The frame holds a servo motor's stator and joins its two ends. Datum: rear joint face, z = 0, and the shaft axis; the front joint face is at z = 34.5 mm.

- Stator: 72.08 mm across, z = 3 to 28, shrunk in from the front. A 2 mm pin from the -y side at z = 16 keys it.
- Front spigot 71.99 mm, 4.5 long; rear spigot 69.99 mm, 2.7 long, clocked by a 2 mm dowel at (37, 14).
- Each end: four M4 screws at radius 41, at 59° and every 90°, entering up to 7.5 mm; one O-ring of 1 mm cord.
- Sealed cable cover on a flat at y = -40, 30 wide, which runs on across the rear joint onto the rear bracket: M2.5 screws at x = ±10.75, z = 8.5, entering 2.7 mm; M3 earth screw inside its seal at x = -2.8, z = 9.7.
- M6 mounting screws with 10 mm heads at radius 45, on the diagonals.

Stay within 80 mm square. Peak torque 3.82 N m, 100 °C, splashing water. 20,000 a year.

The stator's heat has to get out through this part, and both ends must line up, so I die-cast it in A380 and bore it. It is painted outside, with the joint faces and earth contact left bare.

The body is 78.5 mm square with a 72 mm bore, which leaves 1.3 mm of wall beside the front O-ring. The bore grips the stator by 0.08 mm when cold. At 100 °C the aluminium has outgrown the steel by about 0.06 mm and only 0.02 mm is left, so the stator is also bonded in with retaining compound. A 70 mm register at the rear leaves a 1 mm shoulder that stops the stator at z = 3. The corners are cut back so that a 10 mm screw head clears the wall by 0.7 mm.

The M4 threads are 9 mm deep. Four matching lobes are cored out from both ends to avoid thick metal. The front O-ring sits in a recess round the bore and the rear one in a face groove, both 0.8 mm deep. The cover's screw holes end blind. The earth and pin holes break into the bore, but they lie inside the cover's seal. That seal crosses the rear joint outside its O-ring, so the rear joint face must get flange sealant across the flat, or water creeps in under the cover.

The part in build123d (millimetres):

```python
"""Frame."""

import functools
import math
from build123d import *

FLANGE_T = 8
FACE_Z = 77  # mounting face; every _Z here is a height over the motor's rear end, and SEAM_Z is the part's z = 0
SEAM_Z = 34.5  # frame on rear bracket
FRAME_L = FACE_Z - FLANGE_T - SEAM_Z
STOCK = 0.5  # on cast faces that are machined
DRAFT = 1.5
LONG_DRAFT = 0.7
LEAD = 0.3  # lead-in chamfers
DOWEL_D = 2
CORD, CORD_GAP, CORD_GROOVE = 1, 0.8, 1.5  # the O-rings, and their grooves' depth and width
PITCH = {2.5: 0.45, 3: 0.5, 4: 0.7, 5: 0.8}  # metric coarse
TAP_DRILL = {2.5: 2.05, 3: 2.5, 4: 3.3, 5: 4.2}
DRILL_POINT = 140  # degrees
SMALL = 2.5
LONG_L = 8
TIE = 4
TIE_R, TIE_OFFSET = 41, 14  # each lies this angle anticlockwise of a bolt hole
BODY, RELIEF_AT, RELIEF_R, BODY_EDGE = 78.5, 25, 9.5, 1.5
LOBE_HOLE, LOBE_HOLE_L, TIE_TAP_L, TIE_DRILL_L = 4.5, 14, 9, 11.5
REGISTER_D = 70
REGISTER_L = 3
REAR_CORD_D = 73  # bore of the O-ring in the frame's rear face
BRACKET_DOWEL, BRACKET_DOWEL_IN = (37, 14), 3  # it clocks the bracket, so that the two pads lie in one plane
PAD_Y, PAD_W, PAD_L = 40, 30, 22.5  # seat of the power cover
EARTH = 3
EARTH_X = -2.8
EARTH_Z = 44.2
PIN_Z = 50.5  # this dowel stands into the bore and keys the stator as it slides in
STATOR_D = 72
COVER_EAR_H = 4.8
COVER_WASHER_T = 0.5
POWER_Z = 43
POWER_SPAN = 21.5


def polar(radius, angle):
    return radius * math.cos(math.radians(angle)), radius * math.sin(math.radians(angle))


def lean(height, angle):
    return height * math.tan(math.radians(angle))


QUARTERS = (0, 90, 180, 270)
TIES = [polar(TIE_R, 45 + TIE_OFFSET + a) for a in QUARTERS]
LOBES = [polar(TIE_R, 45 - TIE_OFFSET + a) for a in QUARTERS]
BASE = (Align.CENTER, Align.CENTER, Align.MIN)
TOP = (Align.CENTER, Align.CENTER, Align.MAX)


def half_section(points, rounds=(), radius=1):
    """A closed (radius, z) outline to revolve; the corners numbered in rounds get the radius."""
    with BuildSketch(Plane.XZ) as section:
        Polygon(*points, align=None)
        if rounds:
            fillet([v for v in section.vertices() if any(math.dist((v.X, v.Y), points[k]) < 1e-4 for k in rounds)], radius)
    return section.sketch


def drafted(sketch, z0, z1, angle=DRAFT):
    """The sketch at z0, extruded up or down to z1 and narrowing by the draft."""
    way = (0, 0, math.copysign(1, z1 - z0))
    with BuildPart() as block:
        extrude(sketch.moved(Location((0, 0, z0))), amount=abs(z1 - z0), dir=way)
        draft([face for face in block.faces() if abs(face.normal_at().Z) < 0.5], Plane((0, 0, z0), z_dir=way), angle)
    return block.part


def cored_pin(d, z0, z1, angle=DRAFT):
    """Half section of a pin that is d across at z0 and tapers toward z1."""
    return half_section([(0, z0), (d / 2, z0), (d / 2 - lean(abs(z1 - z0), angle), z1), (0, z1)])


def pins(places, d, z0, z1, angle=DRAFT):
    """Tapered pins at those places: bosses when added, cored holes when subtracted."""
    with BuildPart() as pin:
        revolve(cored_pin(d, z0, z1, angle), Axis.Z)
    return [pin.part.moved(Location(place)) for place in places]


def tube(outside, bore, length):
    with BuildPart() as ring:
        Cylinder(outside / 2, length, align=BASE)
        Hole(bore / 2)
    return ring.part


def blind_depths(d, engaged):
    """How deep tap and drill go for a screw that enters so far."""
    tap = math.ceil(10 * (engaged + 1.5 * PITCH[d])) / 10
    return tap, tap + round(1.5 * PITCH[d] + 0.05, 1)


def blind_threads(face, places, d, engaged, point=DRILL_POINT):
    """Tapped holes in a face (a plane that looks outward). They end in metal, so that none passes a seal."""
    tap, drill = blind_depths(d, engaged)
    core = TAP_DRILL[d] / 2
    with BuildPart() as hole:
        revolve(half_section([(0, 0), (d / 2, 0), (d / 2, -tap), (core, -tap), (core, -drill), (0, -drill - lean(core, 90 - point / 2))]), Axis.Z)
    return [hole.part.moved(face.location * Location(place)) for place in places]


def body_outline():
    """The square, its corners relieved for the mounting bolts."""
    with BuildSketch() as outline:
        Rectangle(BODY, BODY)
        with PolarLocations((RELIEF_AT + BODY / 4) * math.sqrt(2), 4, 45, rotate=False):
            RectangleRounded(BODY / 2, BODY / 2, RELIEF_R, mode=Mode.SUBTRACT)
        fillet([v for v in outline.vertices() if max(abs(v.X), abs(v.Y)) > BODY / 2 - 0.01], BODY_EDGE)
    return outline.sketch


FRAME_BORE = [(STATOR_D / 2 + CORD_GROOVE, FRAME_L), (STATOR_D / 2 + CORD_GROOVE, FRAME_L - CORD_GAP), (STATOR_D / 2 + LEAD, FRAME_L - CORD_GAP),
              (STATOR_D / 2, FRAME_L - CORD_GAP - 2 * LEAD), (STATOR_D / 2, REGISTER_L), (REGISTER_D / 2, REGISTER_L), (REGISTER_D / 2, LEAD), (REGISTER_D / 2 + LEAD, 0)]
REAR_GROOVE_R, DOWEL_DEPTH = (REAR_CORD_D + CORD) / 2, BRACKET_DOWEL_IN + 1
FRAME_CORE = [(STATOR_D / 2 - 0.3, FRAME_L + STOCK), (STATOR_D / 2 - 0.8, REGISTER_L + STOCK), (REGISTER_D / 2 - 0.4, REGISTER_L + STOCK), (REGISTER_D / 2 - 0.6, -STOCK)]
PAD_SCREWS, COVER_GRIP = [(i * POWER_SPAN / 2, POWER_Z - SEAM_Z) for i in (-1, 1)], LONG_L - COVER_EAR_H - COVER_WASHER_T
PAD_EARTH, PAD_PIN = (EARTH_X, EARTH_Z - SEAM_Z), (0, PIN_Z - SEAM_Z)  # both lie within the power seal


def pad_outline():
    with BuildSketch() as pad:
        with Locations((0, -PAD_Y - 0.7)):
            RectangleRounded(PAD_W, 7, 1, align=(Align.CENTER, Align.MIN))
    return pad.sketch


@functools.cache
def frame_casting():
    with BuildPart() as casting:
        add(drafted(body_outline(), -STOCK, FRAME_L + STOCK, LONG_DRAFT))
        add(drafted(pad_outline(), -STOCK, PAD_L, 1))
        revolve(half_section([(0, FRAME_L + STOCK), *FRAME_CORE, (0, -STOCK)]), Axis.Z, mode=Mode.SUBTRACT)
        add(pins(LOBES, LOBE_HOLE, FRAME_L + STOCK, FRAME_L - LOBE_HOLE_L) + pins(LOBES, LOBE_HOLE, -STOCK, LOBE_HOLE_L), mode=Mode.SUBTRACT)
        add(pins(TIES, 3, FRAME_L + STOCK, FRAME_L - TIE_TAP_L) + pins(TIES, 3, -STOCK, TIE_TAP_L), mode=Mode.SUBTRACT)  # leads for the tap drill
    return casting.part


with BuildPart() as frame:
    add(frame_casting())
    revolve(half_section([(0, FRAME_L + 2), (BODY, FRAME_L + 2), (BODY, FRAME_L), *FRAME_BORE, (BODY, 0), (BODY, -2), (0, -2)]), Axis.Z, mode=Mode.SUBTRACT)
    add(tube(2 * REAR_GROOVE_R + CORD_GROOVE, 2 * REAR_GROOVE_R - CORD_GROOVE, CORD_GAP), mode=Mode.SUBTRACT)
    with Locations(BRACKET_DOWEL):
        Cylinder(DOWEL_D / 2, DOWEL_DEPTH, align=BASE, mode=Mode.SUBTRACT)
    split(bisect_by=Plane.XZ.offset(PAD_Y), keep=Keep.BOTTOM)
    for end in (Plane.XY.offset(FRAME_L), Plane.XY.rotated((180, 0, 0))):
        with Locations(*[Location((x, y, end.origin.Z), end.location.orientation) for x, y in TIES]):
            Cylinder(TIE / 2, TIE_TAP_L, align=TOP, mode=Mode.SUBTRACT)
            Cylinder(TAP_DRILL[TIE] / 2, TIE_DRILL_L, align=TOP, mode=Mode.SUBTRACT)
    add(blind_threads(Plane.XZ.offset(PAD_Y), PAD_SCREWS, SMALL, COVER_GRIP), mode=Mode.SUBTRACT)
    for place, d in ((PAD_EARTH, EARTH), (PAD_PIN, DOWEL_D)):
        with Locations(Plane.XZ.offset(PAD_Y)), Locations(place):
            Cylinder(d / 2, 10, align=TOP, mode=Mode.SUBTRACT)

result = frame.part
```
